The polyethylene tank of a spraying drone is filled by hand through a neck, which has to be joined leak-tight to the flat top of the tank, where the wall is 3 mm thick, has a 70 mm hole and stays flat to a diameter of 89 mm. Measured up from that surface, the neck takes a bought cap with an 80 × 3 mm thread 16 mm deep, whose rubber ring seals on the neck's end from 71 mm diameter outwards, and inside this ring it carries a strainer basket 63 mm in diameter with a 70 mm rim. It meets farm chemicals and sun, an opening of at least 55 mm must remain at the strainer's mouth, and 300 are needed a year.

Welding is the surest seal on polyethylene, which glue hardly holds, so the neck is HDPE like the tank and is spin-welded. At 300 a year a thread mould wouldn't pay; I turn the neck from thick tube.

A 69.9 mm spigot, 3 mm long, centres it in the tank's hole and ends flush inside. The shoulder outside it, out to 80 mm, gives a weld ring 5 mm wide.

The bore is 64 mm. It passes the 63 mm basket and leaves about 61 mm open at the basket's mouth. The wall of 8 mm leaves ample material under the thread, and its end is wide enough for both neighbours: the strainer's rim lies inside, the cap's rubber ring outside.

The neck stands 20 mm high, so the cap seals on the end before its edge reaches the tank. Small chamfers lead in cap and basket.

The model, in build123d:

```python
"""Filler neck."""

from build123d import *

TANK_WALL = 3
NECK_L = 20
NECK_LEAD = 1
FILLER_D = 80
FILLER_HOLE = 70
FILLER_BORE = 64


def neck(d, spigot, bore):
    """A threaded neck whose shoulder lies on the tank at z = 0."""
    r = spigot / 2 - 0.05
    return [(bore / 2, -TANK_WALL), (r, -TANK_WALL), (r, 0), (d / 2, 0), (d / 2, NECK_L - 1), (d / 2 - 1, NECK_L), (bore / 2 + NECK_LEAD, NECK_L), (bore / 2, NECK_L - NECK_LEAD)]


FILLER_NECK = neck(FILLER_D, FILLER_HOLE, FILLER_BORE)
profile = FILLER_NECK

with BuildPart() as part:
    with BuildSketch(Plane.XZ):
        Polygon(*profile, align=None)
    revolve(axis=Axis.Z)

result = part.part
```
